Design the piece that hangs a pole-mounted fuse cutout on its crossarm bracket, outdoors for decades in rain and frost, 100,000 a year. One end is cemented into a blind porcelain cavity, 28 mm across, with a round floor 69 mm below the cement's top and a recess to left and right that runs from 6 to 60 mm deep and reaches 18 mm from the axis; the other is clamped by the bracket's 1/2 inch bolt, which crosses the part 57 mm outside the cement's top and 10 mm below the cavity's axis, tilted 20° so that the insulator leans top outward. A fault pushes up with 1 kN, square to the cavity, 150 mm from the cement's top on the insulator's far side, and should leave no permanent bend.

The recoil sets the sizes. The part is drop forged in S355 steel, then drilled and galvanised, with 7° draft on the pad.

- **Shank:** 20 mm round and 65 mm deep, which leaves 4 mm of cement around and below it. At the knee, 30 mm outside the cement, the stress is 1,000 × 179.5 / 785 = 229 MPa against a yield of 345 at this thickness. A 17 mm shank would reach 372.
- **Beads:** one each side, 25 mm across both, so they pass the 28 mm mouth. Buried beside the recesses, they hold against pull and twist even if the cement does not stick. Left and right, they lie on the die's parting line.
- **Pad:** 32 mm wide, 13.5 mm thick, set at 20°, with a 14 mm hole for the bolt.

The pad misses the target. At the hole the stress is 1,000 × 207 / (18 × 13.5² / 6) = 379 MPa, and about 420 with the draft taken off, so a slight set is possible. About 15 mm of thickness would cure it.

The model, in OpenSCAD:

```openscad
// Mounting insert.

$fn = 96;

MOUNT_IN = 55;
BEAD = [10, 7.5];
KEY_TOP = 13;
SHANK_D = 20;
TILT = 20;
FORGE_DRAFT = 7;
MOUNT_OUT = 30;
MOUNT_L = 48;
MOUNT_W = 32;
MOUNT_T = 13.5;
MOUNT_HOLE = 14;  // NEMA type B crossarm bracket, 1/2 inch bolt
MOUNT_HOLE_AT = 29;
MOUNT_ABOVE = 9.5;
MOUNT_BELOW = MOUNT_T - MOUNT_ABOVE;
MOUNT_CORNER = 14;
PAD_FILLET = 1.5;
MOUNTING_HOLES = [[MOUNT_HOLE, MOUNT_HOLE_AT]];
ALONG_X = [0, 90, 0];
eps = 1;

function xy(c) = [c[0], c[1]];
function unit(v) = v / norm(v);

// The centre of the arc that rounds corner p, between its neighbours a and b.
function arc_centre(a, p, b, r) =
    let (u = unit(a - p), v = unit(b - p))
    p + unit(u + v) * r / (norm(u - v) / 2);

// An upright rod with round ends, whose centres lie at z0 and z1.
module capsule(d, z0, z1, y = 0) {
    translate([0, y, 0])
        rotate_extrude()
            intersection() {
                hull()
                    for (z = [z0, z1])
                        translate([0, z]) circle(d = d);
                translate([0, z0 - d]) square([d, z1 - z0 + 2 * d]);
            }
}

// A shank or its cavity, along z; the cement's top is z = 0.
// A buried key on each side holds against pull and twist.
module keyed(d, depth, out, key) {
    capsule(d, -depth, out);
    for (side = [-1, 1])
        capsule(key[0], 2 - depth, -KEY_TOP, side * key[1]);
}

// A drafted round post of radius r at its foot, with a filleted top edge.
module corner_post(r, height) {
    f = PAD_FILLET;
    steps = 16;
    arc_x = r - (height - f) * tan(FORGE_DRAFT) - f / cos(FORGE_DRAFT);
    rotate_extrude()
        polygon(concat(
            [[0, 0], [r, 0]],
            [for (i = [0 : steps])
                let (a = FORGE_DRAFT + (90 - FORGE_DRAFT) * i / steps)
                [arc_x + f * cos(a), height - f + f * sin(a)]],
            [[0, height]]
        ));
}

module half_pad(length, width, corner, height) {
    // x, y, radius
    corners = [
        [-6, -6, 4], [8, -width / 2, 12], [length, -width / 2, corner],
        [length, width / 2, corner], [8, width / 2, 12], [-6, 6, 4]
    ];
    n = len(corners);
    hull()
        for (i = [0 : n - 1])
            translate(arc_centre(xy(corners[(i + n - 1) % n]), xy(corners[i]),
                                 xy(corners[(i + 1) % n]), corners[i][2]))
                corner_post(corners[i][2], height);
}

// The knee is the origin, and the pad runs along x.
module forged_insert(out, depth, above, below) {
    hull() {
        half_pad(MOUNT_L, MOUNT_W, MOUNT_CORNER, above);
        mirror([0, 0, 1]) half_pad(MOUNT_L, MOUNT_W, MOUNT_CORNER, below);
    }
    rotate([0, -TILT, 0])
        translate([-out, 0, 0])
            rotate(ALONG_X)
                keyed(SHANK_D, depth, out, BEAD);
}

difference() {
    forged_insert(MOUNT_OUT, MOUNT_IN, MOUNT_ABOVE, MOUNT_BELOW);
    for (hole = MOUNTING_HOLES)
        translate([hole[1], 0, -MOUNT_BELOW - eps])
            cylinder(d = hole[0], h = MOUNT_T + 2 * eps);
}
```
